- Joins the hub tube of a hand truck wheel to its pressed rim.
- Hub tube: mild steel, 40 mm outside.
- Rim: its centre is flat to 93.5 mm across and lies against one face of this part. Four M8 bolts on a 76 mm circle clamp it.
- Locknuts, 13 mm across flats, sit on the other face.
- Load: 1,330 N radially at the rim, 15 mm to one side of the hub's middle, plus knocks from the side on a tyre of 127 mm radius.
- Outdoors. 16,000 a year.

A side knock on the tyre tries to bend this disc off the tube, so it should support the rim as far out as it can. At 93 mm across it uses nearly all of the rim's flat.

It is 4 mm S355, pierced and then blanked in a progressive die. This steel welds well and is stronger than the tube's mild steel. The diameter leaves 4.25 mm of metal outside each 8.5 mm bolt hole, just over the sheet's thickness, so the holes pierce cleanly.

The 40.4 mm bore slips over the tube with 0.2 mm a side, close enough to locate it for welding. A 3 mm fillet weld runs round the tube on the nuts' side, which leaves the rim's face flat. The weld ends at a radius of 23 mm; the nuts' corners begin at about 30 mm, so they seat clear of it.

The model, in OpenSCAD:

```openscad
// Hub flange.

$fn = 96;

M8_HOLE = 8.5;
RIM_PCD = 76;
RIM_BOLTS = 4;
HUB_D = 40;
FLANGE_D = 93;  // welded to the hub, it bears knocks on the tyre from the side
FLANGE_T = 4;
FLANGE_HOLE = HUB_D + 0.4;

eps = 0.01;

difference() {
    cylinder(d = FLANGE_D, h = FLANGE_T, $fn = 192);

    translate([0, 0, -eps])
        cylinder(d = FLANGE_HOLE, h = FLANGE_T + 2 * eps);

    for (i = [0 : RIM_BOLTS - 1])
        rotate([0, 0, i * 360 / RIM_BOLTS])
            translate([RIM_PCD / 2, 0, -eps])
                cylinder(d = M8_HOLE, h = FLANGE_T + 2 * eps);
}
```
